- A turning screw lays a robot's control cable evenly on its drum. This part fills the space between the screw's shoulder and its end bearing, and stops the cable carriage at that end.
- Datum: the screw's shoulder, z = 0, outward positive. The screw is 16 mm thick before it and 12 mm after it.
- The bearing starts at z = 17, and so does the fixed plate round it. Only the bearing's inner ring may be touched; that ring's face reaches 15.8 mm diameter.
- The carriage's nut, of acetal and 16 to 26 mm in diameter, arrives at z = 0, where the screw's own groove sends it back.
- A fixed rod passes with its surface 39 mm from the axis.
- About 100 rpm. The cable pulls with up to 110 N, of which only a small part acts along the screw.
- Outdoors, wet and gritty; 20 a year.

The job is a light spacer that a nut may run against, so I turn it from acetal bar. It does not rust. The nut is acetal too, and acetal wears faster against itself than against steel, but the two touch only briefly as the nut turns back, and even the cable's whole 110 N would press them together with only about 0.5 MPa. The screw itself could press far harder, as the next paragraph shows.

The bore is 12.1 mm, an easy slide on the 12 mm shaft. The face at z = 0 is 24 mm across. It covers the screw's shoulder and meets the nut inside its 26 mm edge, so the nut takes the stop and the carriage round it does not. But as drawn it leaves no gap where the groove turns the nut. If the groove runs on by a few tenths, the screw drives the nut into the collar and can jam: its peak of 9.6 N m on a 10 mm lead makes 6 kN before friction. So this must change: outside 15.6 mm diameter, the face has to be set back by 0.5 mm. The rest still sits on the screw's shoulder, and the collar then stops the nut only if the groove fails to.

From z = 4 to 16 the collar is a 44 mm disc with 1 mm edges, well short of the fixed rod. The last millimetre steps down to 15.6 mm. That step touches the bearing's inner ring only; a full-width face would rub on the seal, the outer ring and the fixed plate, which the disc clears by 1 mm.

The part in FreeCAD (millimetres):

```python
"""Rod collar."""

import math
import FreeCAD as App
import Part
from FreeCAD import Vector

EDGE = 0.5
REEL_HALF = 147
WIND_HALF = 130
WIND_END_D = 12
COLLAR_L = REEL_HALF - WIND_HALF
ROD_COLLAR = [(WIND_END_D / 2 + 0.05, 0, 0.3), (12, 0, EDGE), (12, 4), (22, 4, 1), (22, COLLAR_L - 1, 1), (7.8, COLLAR_L - 1), (7.8, COLLAR_L), (WIND_END_D / 2 + 0.05, COLLAR_L, 0.3)]


def chamfered(profile):
    """A turned profile (r, z), with a chamfer at each corner that has a third number."""
    points = []
    for k, (r, z, *size) in enumerate(profile):
        for other in (profile[k - 1], profile[(k + 1) % len(profile)]) if size else ():
            part = size[0] / math.dist((r, z), other[:2])
            points.append((r + (other[0] - r) * part, z + (other[1] - z) * part))
        if not size:
            points.append((r, z))
    return points


def turn(profile):
    points = [Vector(r, 0, z) for r, z in chamfered(profile)]
    face = Part.Face(Part.makePolygon(points + points[:1]))
    return face.revolve(Vector(0, 0, 0), Vector(0, 0, 1), 360)


result = turn(ROD_COLLAR)
Part.show(result)
```
